Yearly need: 500. This is the outer sleeve of a hand-turned vacuum feedthrough. It carries the rotor's bearings, and comes off for service. Datum: its foot; angles run from one fixing screw.

- Housing: shoulder 37 mm across at 0; spigot 31.97 across, 10.2 high, with three M2.5 tapped holes at 7.1, 120 degrees apart. A label wraps over two of them.
- Bearings, fixed on the rotor: 32 outside at 10.4 to 14.4; 27 outside at 46.7 to 50.7, pushed upward with 25 N.
- Rotor between them: 30.8 across. It must be held down from above while the sleeve slides on.
- Dial: turning skirt, 37.5 bore, from 38.0 upward; its floor is at 52.1. Its scale needs a mark at -15 degrees.
- Lock screw: M4 x 0.5, radial, at 27.7 and +46 degrees, 330 N.
- The whole unit may weigh 400 g, so keep this light.

The sleeve must line up two bearings with the housing, so the 32.005 and 27.005 mm bores are cut in one chucking. One bore serves both the spigot and the lower bearing. I start from 6061 tube: in steel the piece would weigh three times as much.

With 37 mm outside, to match the shoulder and clear the turning dial, the wall is 2.5 mm. That gives the fine lock thread five turns.

The roof is only 1 mm thick, to stay under the dial, and has a 25.2 mm eye. The eye leaves a 0.9 mm ledge that meets just the upper bearing's outer ring, and lets a tool hold the rotor down during assembly.

The fixing screws are radial and countersunk, with heads 0.25 mm below the surface so that the label lies flat. A 4 mm line, 0.15 mm deep, ends at the dial's edge as the index. The sleeve is anodised black with the bores masked, and the line is filled white.

The model, in CadQuery:

```python
"""Cover. Its origin lies in the middle of the foot; the fixing screw that angles run from in the brief stands at 90 degrees here.

Sizes that end in _Z are measured from the face of the feedthrough's flange, 32.3 below the foot.
"""

import math

import cadquery as cq

BACK = 90
PLAY = 0.03  # a slip fit's clearance, off the shaft
PUSH = 0.005  # the clearance of a push fit in the drive
BREAK = 0.2  # broken edges
MAIN_D = 32
MAIN_W = 4
TOP_D = 27
TOP_W = 4
FLANGE_T = 7.5
RECESS_DEPTH = 1.2
NOSE_L = FLANGE_T - RECESS_DEPTH
NECK_L = 21
BODY_D = 37
SHOULDER_T = 3.8
SPIGOT_L = 10.2
SHOULDER_TOP = NOSE_L + NECK_L + SHOULDER_T
HOUSING_L = SHOULDER_TOP + SPIGOT_L
DRIVER_FLOAT = 0.2  # a push on the dial ends on the housing after this, and spares the small bearings
BAND_L = 31.1
ABUT_L = 0.6
DRIVER_Z = RECESS_DEPTH + HOUSING_L + DRIVER_FLOAT
TOP_AT = MAIN_W + BAND_L + 2 * ABUT_L
COVER_Z, COVER_EYE, COVER_ROOF = RECESS_DEPTH + SHOULDER_TOP, 25.2, 1  # its top lies under the dial
LEDGE = DRIVER_Z + TOP_AT - COVER_Z
COVER_L = LEDGE + TOP_W + COVER_ROOF
SCREW_L = 5
SCREW_CLEAR = 2.7
SCREW_HEAD = 5.6
SCREW_AT = 7.1
SCREW_SUNK = 0.25
SCREW_ANGLES = [BACK + 120 * k for k in range(3)]
DIAL_Z = 70.3
TICK_DEPTH = 0.15
ZERO, INDEX_L = 75, 4  # the cover's index line
LOCK_Z, LOCK_ANGLE = 60, 136
LOCK_D = 4


def radial(angle, r, z):
    """A place r from the axis, its z pointing outward."""
    x, y = math.cos(math.radians(angle)), math.sin(math.radians(angle))
    return cq.Workplane(cq.Plane(origin=(r * x, r * y, z), xDir=(0, 0, -1), normal=(x, y, 0)))


def vee(d, depth):
    """The section of a 90 degree groove along a round face."""
    return [(d / 2 - depth, 0), (d / 2 + PLAY, -depth - PLAY), (d / 2 + PLAY, depth + PLAY)]


body_r, eye_r = BODY_D / 2, COVER_EYE / 2
main_r, top_r = (MAIN_D + PUSH) / 2, (TOP_D + PUSH) / 2

cover = (
    cq.Workplane("XZ")
    .polyline([
        (main_r + BREAK, 0),
        (body_r - BREAK, 0),
        (body_r, BREAK),
        (body_r, COVER_L - BREAK),
        (body_r - BREAK, COVER_L),
        (eye_r, COVER_L),
        (eye_r, LEDGE + TOP_W),
        (top_r, LEDGE + TOP_W),
        (top_r, LEDGE + BREAK),
        (top_r + BREAK, LEDGE),
        (main_r, LEDGE),
        (main_r, BREAK),
    ])
    .close()
    .revolve(360, (0, 0, 0), (0, 1, 0))
)

# the countersinks start just outside the round face
for angle in SCREW_ANGLES:
    cover = cover.copyWorkplane(radial(angle, body_r + PLAY, SCREW_AT)).cskHole(
        SCREW_CLEAR, SCREW_HEAD + 2 * (SCREW_SUNK + PLAY), 90, SCREW_L + PLAY
    )

cover = cover.copyWorkplane(radial(LOCK_ANGLE, body_r + PLAY, LOCK_Z - COVER_Z)).hole(LOCK_D, body_r)

index_line = (
    cq.Workplane("XY", origin=(0, 0, DIAL_Z - COVER_Z - INDEX_L))
    .polyline(vee(BODY_D, TICK_DEPTH))
    .close()
    .extrude(INDEX_L)
    .rotate((0, 0, 0), (0, 0, 1), ZERO)
)

result = cover.cut(index_line)
```
